A robot's head turns on this shaft, and a 6 mm cable runs up inside it.

Heights are from the desk. Two ball bearings, 12 × 18 × 4, sit in a printed post at z = 49 to 53 and z = 196 to 200. The post's bore between them is 16 mm, and its length may be a few tenths out. Clamp hubs with 12 mm bores go on outside the bearings, up to z = 38 below and z = 211 above. Beyond each hub the next piece has a recess, 12.2 mm across and 2.8 mm deep, that is centred by the shaft's end. Each hub's M4 pinch screw crosses the shaft at z = 43 and z = 206, with its middle 7.3 mm behind the axis. It must lock the shaft against turning and pulling out.

Loads: 7 N·m of bending at the upper bearing for an instant, 2.9 N·m of torque, and 22 N of pull when somebody lifts the bust by its head. We make 60 a year.

The bearing's 12 mm bore and the cable leave little wall. I take a bore of 8 mm, which gives the cable 1 mm all round. The 12/8 section has 136 mm³, so 7 N·m bends it at 51 MPa. That is too much for a print and easy for aluminium 6061-T6. The shaft is turned from tube at both ends.

The middle stays at 14 mm and forms the bearings' shoulders. The lower shoulder stands 0.4 mm back from its bearing, so a post that is slightly long or short does no harm. The seats are 12.01 mm for a light press. The ends beyond are 11.97 mm, so bearing and hub slide over them freely.

Each end stands 2.5 mm out of its hub, to centre the next piece. Two notches, 4 mm wide and 0.8 mm deep, are milled in one set-up so that they line up. The pinch screws lie in them, and so hold the shaft by shape as well as by friction. Under a notch 1.2 mm of wall remains, inside the hub.

CAD program (CadQuery, mm):

```python
"""Spindle."""

import cadquery as cq

SIDES = (1, -1)
FAR = 300
EDGE = 0.3
BEARING_6701 = (12, 14.4, 14.9, 18, 4)
POST_Z = 49
POST_TOP = 200
SPINDLE_D, SPINDLE_BORE, SPINDLE_MIDDLE, SPINDLE_PILOT, SPINDLE_FLOAT, SPINDLE_NOTCH = 12, 8, 14, 2.5, 0.4, (4, 0.8)
SPINDLE_SEAT_D, SPINDLE_END_D = SPINDLE_D + 0.01, SPINDLE_D - 0.03  # m5, f7
HUB_HIGH = 10
NOSE = 1
HUB_Z = (POST_Z - NOSE - HUB_HIGH, POST_TOP + NOSE + HUB_HIGH)  # the hubs' outer faces, where the next pieces sit
SPINDLE_Z = (HUB_Z[0] - SPINDLE_PILOT, HUB_Z[1] + SPINDLE_PILOT)


def turned(profile):
    """Revolves a half section (r, z) about z."""
    return cq.Workplane("XZ").polyline(profile).close().revolve(360, (0, 0, 0), (0, 1, 0))


SPINDLE_SHOULDERS = (POST_Z + BEARING_6701[4] + SPINDLE_FLOAT, POST_TOP - BEARING_6701[4])
SPINDLE_STEPS = (POST_Z + SPINDLE_FLOAT, POST_TOP)  # where the bearing seats end
SPINDLE_NOTCHES = (HUB_Z[0] + HUB_HIGH / 2, HUB_Z[1] - HUB_HIGH / 2)

bore, end, seat, middle = (d / 2 for d in (SPINDLE_BORE, SPINDLE_END_D, SPINDLE_SEAT_D, SPINDLE_MIDDLE))
lower, upper = [[(bore, z + way * EDGE), (bore + EDGE, z), (end - EDGE, z), (end, z + way * EDGE), (end, step - way * EDGE), (seat, step), (seat, shoulder), (middle, shoulder)]
                for z, step, shoulder, way in zip(SPINDLE_Z, SPINDLE_STEPS, SPINDLE_SHOULDERS, SIDES)]
spindle = turned(lower + upper[::-1])
for z in SPINDLE_NOTCHES:
    notch = cq.Workplane("XY").box(FAR, FAR, SPINDLE_NOTCH[0], centered=(True, False, True))
    spindle = spindle.cut(notch.translate((0, SPINDLE_D / 2 - SPINDLE_NOTCH[1], z)))

result = spindle
```
